This tray holds a lifter's electronics and one vacuum circuit, about 3 kg, under its turning frame. In mm, x runs left from the centre, y away from the frame, z forward from the back. The frame offers M6 studs (x ±75, z 55) and 22 mm ports (x −22 and 116, z 35). At the back, as (x,y), sit a manifold outside with fittings at (0,45), (0,85), (0,117) and M5 threads at (±13,61), M4 screws at (40,126), (64,126), (106,98), (126,136), board posts 94 × 114 apart round (−77,108), an 8 mm hose at (−70,27) and a buzzer near (55,158). As (y,z), the right wall takes a 40 mm gauge (60,62) and an 8 mm socket (120,60), the left an M16 gland (37,97). A cover of 1.5 mm sheet, 300 wide, closes it with its outside at y 180 and z 115, bevelled by 25. Sites are dusty; 150 a year.

So many holes in so few pieces call for laser-cut sheet: every hole comes with the blank, and 150 a year need no press tool. DC01 of 1.5 mm folds cleanly and holds clinch nuts.

One blank makes the back, both side walls, the wall on the frame and a low lip. Flanges, 17 mm wide, turn inward from the side walls, and with the 18 mm lip they hold six nuts for the cover. The open front gives room for hands and tools. The two seams beside the frame are welded, and reliefs at the lip's corners drain the tray.

The side walls follow the cover's bevel, 0.5 mm from it. Sloped straight down from the flange's fold, each would stop 4.9 mm short, and the slot, 40 mm long, would let dust in to the electronics. A relief 1.5 mm wide beside each flange's end lets the flange fold free of the wall. It stays open for 4.5 mm below the cover, so some fine dust can still enter there and through the 0.5 mm gap.

Stud holes are 7 mm for M6, which takes up the tolerance of folds and studs. The frame's ports pass through 32 mm holes with 5 mm all round. The manifold stays outside, and only its fittings enter, through 26 mm holes. Four 4 mm holes let the buzzer be heard from the sheltered back. Long edges are broken by 0.3 mm.

The part in CadQuery (millimetres):

```python
"""Control tray."""

import cadquery as cq

EDGE_BREAK = 0.3  # on cut edges of pieces that are too large to tumble
CLEAR = {4: 4.5, 5: 5.5, 8: 9, 10: 11}  # clearance holes by screw size
CLINCH_HOLE = {4: 5.4, 5: 6.4}
TANK_PORTS_X, TANK_PORT_DEPTH = (-22, 116), 90  # the frame's ports; this depth and BOX_BACK are measured from one plane behind the tray, so z is their difference
TANK_PORT_D = 22
BIG_BOX = (300, 180, 25)
BOX_BACK, BOX_H, SHEET, SHEET_BEND = 55, 115, 1.5, 1.5
BOX_FLANGE, BOX_LIP, BOX_SCREW, BOX_SCREW_IN, BOX_SCREW_END = 17, 18, 4, 10.5, 18
BOX_STUD_Z = 55
BIG_STUDS = 75
BOX_STUD_HOLE = 7
BOX_SEAM = 0.2
BEVEL_GAP, FLANGE_RELIEF = 0.5, 1.5  # from the side walls to the cover at its bevel, and the width of the relief beside each flange's end
GLAND_HOLE = 16.3
BIG_GLAND = (37, 97)
FILTER_X = 52
SOLENOID_X = 116
AIR_Y = 117
SENSOR_Y = 85
GAUGE_PORT_Y = 45
FILTER_SCREWS, SOLENOID_SCREWS = ((-12, 9), (12, 9)), ((-10, -19), (10, 19))
GAUGE_AT = (60, 62)
GAUGE_HOLE = 40.3
FEED_AT, GROMMET_HOLE = (70, 27), 12  # for the hose through the back; this x counts toward the lifter's right
MANIFOLD_Y = 25
MANIFOLD_SCREW_Y = 36
MANIFOLD_SCREW_X = 13
MANIFOLD_SCREW = 5
MANIFOLD_FRONTS = [y - MANIFOLD_Y for y in (GAUGE_PORT_Y, SENSOR_Y, AIR_Y)]
MANIFOLD_HOLE = 26
JACK_AT, JACK_D = (120, 60), 8
SOUND_AT, SOUND_HOLES, SOUND_PITCH, SOUND_D = (40, 158), 4, 10, 4  # for the buzzer, in the sheltered back
BOARD_AT = (-77, 108)
BOARD_HOLES = (94, 114)
STANDOFF_D = 4.2

FOLD = SHEET + SHEET_BEND


def channel(workplane, left, right, left_height, right_height):
    """A strip bent up at both ends, standing on the workplane's x axis."""
    return (
        workplane.moveTo(left, left_height)
        .lineTo(left, FOLD)
        .tangentArcPoint((left + FOLD, 0), relative=False)
        .lineTo(right - FOLD, 0)
        .tangentArcPoint((right, FOLD), relative=False)
        .lineTo(right, right_height)
        .lineTo(right - SHEET, right_height)
        .lineTo(right - SHEET, FOLD)
        .tangentArcPoint((right - FOLD, SHEET), relative=False)
        .lineTo(left + FOLD, SHEET)
        .tangentArcPoint((left + SHEET, FOLD), relative=False)
        .lineTo(left + SHEET, left_height)
        .close()
    )


def front_screws(box):
    width, reach, bevel = box
    return [(side * (width / 2 - BOX_SCREW_IN), y) for side in (-1, 1) for y in (BOX_SCREW_END, reach - bevel - BOX_SCREW_END)]


def lip_screws(box):
    return [(side * (box[0] / 2 - 2 * BOX_FLANGE), BOX_SCREW_IN) for side in (-1, 1)]


def round_holes(plane, centres, diameter, depth, offset=0):
    return cq.Workplane(plane).workplane(offset=offset).pushPoints(centres).circle(diameter / 2).extrude(depth)


def shifted(centre, offsets):
    return [(centre[0] + x, centre[1] + y) for x, y in offsets]


def corners_of(centre, pitch):
    return shifted(centre, [(i * pitch[0] / 2, j * pitch[1] / 2) for j in (-1, 1) for i in (-1, 1)])


def tray(box, studs):
    """Back, two side walls with screw flanges, the wall on the frame, and a low lip; the reliefs at its corners drain it."""
    # The two seams at the frame are welded shut; they are drawn as folded, with their gap
    width, reach, bevel = box
    half, near, far, top = width / 2, SHEET + BOX_SEAM, reach - SHEET, BOX_H - SHEET
    flange_end = far - bevel - FOLD
    # Past the flange's end the wall follows the inside of the cover; slope is y + z along the bevel
    crest, slope = top - BEVEL_GAP, reach + BOX_H - bevel - (SHEET + BEVEL_GAP) * 2**0.5
    relief_end, relief_floor = flange_end + FLANGE_RELIEF, top - FOLD - SHEET
    wall = [(FOLD, 2 * FOLD), (FOLD, FOLD), (far, FOLD), (far, slope - far), (slope - crest, crest), (relief_end, crest), (relief_end, relief_floor),
            (flange_end, relief_floor), (flange_end, top - FOLD), (near, top - FOLD), (near, 2 * FOLD)]

    lipped = (
        channel(cq.Workplane("YZ"), 0, far, 2 * FOLD, BOX_LIP)
        .extrude(half - FOLD, both=True)
        .faces(">Z").edges("|X").chamfer(EDGE_BREAK)
    )
    frame_wall = (
        cq.Workplane("XY", origin=(0, 0, 2 * FOLD))
        .box(width, SHEET, top - BOX_SEAM - 2 * FOLD, centered=(True, False, False))
        .faces("<Y").edges("not <Z").chamfer(EDGE_BREAK)
    )
    floor = channel(cq.Workplane("XZ", origin=(0, FOLD, 0)), -half, half, 2 * FOLD, 2 * FOLD).extrude(2 * FOLD - far)
    side_wall = (
        cq.Workplane("YZ", origin=(half - SHEET, 0, 0))
        .polyline(wall).close()
        .extrude(SHEET)
        .faces(">Y").edges("|Z").chamfer(EDGE_BREAK)
    )
    flange = (
        cq.Workplane("XZ", origin=(0, near, 0))
        .moveTo(half, top - 2 * FOLD)
        .lineTo(half, top - FOLD)
        .tangentArcPoint((half - FOLD, top), relative=False)
        .lineTo(half - BOX_FLANGE, top)
        .lineTo(half - BOX_FLANGE, top - SHEET)
        .lineTo(half - FOLD, top - SHEET)
        .tangentArcPoint((half - SHEET, top - FOLD), relative=False)
        .lineTo(half - SHEET, top - 2 * FOLD)
        .close()
        .extrude(near - flange_end)
        .faces("<X").edges("|Y").chamfer(EDGE_BREAK)
    )
    side = side_wall.union(flange)
    return (
        lipped.union(frame_wall)
        .union(floor)
        .union(side)
        .union(side.mirror("YZ"))
        .cut(round_holes("XY", front_screws(box), CLINCH_HOLE[BOX_SCREW], -SHEET, offset=top))
        .cut(round_holes("XZ", lip_screws(box), CLINCH_HOLE[BOX_SCREW], SHEET, offset=-far))
        .cut(round_holes("XZ", [(-studs, BOX_STUD_Z), (studs, BOX_STUD_Z)], BOX_STUD_HOLE, -SHEET))
    )


def big_tray(right):
    """Carries one vacuum circuit, with its manifold on the back; right is the way along X to the lifter's right."""
    return (
        tray(BIG_BOX, BIG_STUDS)
        .cut(round_holes("XY", [(0, MANIFOLD_Y + y) for y in MANIFOLD_FRONTS], MANIFOLD_HOLE, SHEET))
        .cut(round_holes("XY", MANIFOLD_SCREWS, CLEAR[MANIFOLD_SCREW], SHEET))
        .cut(round_holes("XY", AIR_NUTS, CLINCH_HOLE[BOX_SCREW], SHEET))
        .cut(round_holes("XY", [(right * FEED_AT[0], FEED_AT[1])], GROMMET_HOLE, SHEET))
        .cut(round_holes("XZ", [(x, TANK_PORT_DEPTH - BOX_BACK) for x in TANK_PORTS_X], TANK_PORT_D + 10, -SHEET))
        .cut(round_holes("YZ", [GAUGE_AT], GAUGE_HOLE, right * BIG_BOX[0]))
    )


MANIFOLD_SCREWS = [(side * MANIFOLD_SCREW_X, MANIFOLD_Y + MANIFOLD_SCREW_Y) for side in (-1, 1)]
AIR_NUTS = shifted((FILTER_X, AIR_Y), FILTER_SCREWS) + shifted((SOLENOID_X, AIR_Y), SOLENOID_SCREWS)
STANDOFFS = corners_of(BOARD_AT, BOARD_HOLES)

result = (
    big_tray(-1)
    .cut(round_holes("XY", STANDOFFS, STANDOFF_D, SHEET))
    .cut(round_holes("YZ", [BIG_GLAND], GLAND_HOLE, BIG_BOX[0]))
    .cut(round_holes("XY", shifted(SOUND_AT, [(k * SOUND_PITCH, 0) for k in range(SOUND_HOLES)]), SOUND_D, SHEET))
    .cut(round_holes("YZ", [JACK_AT], JACK_D + 0.2, -BIG_BOX[0]))
)
```
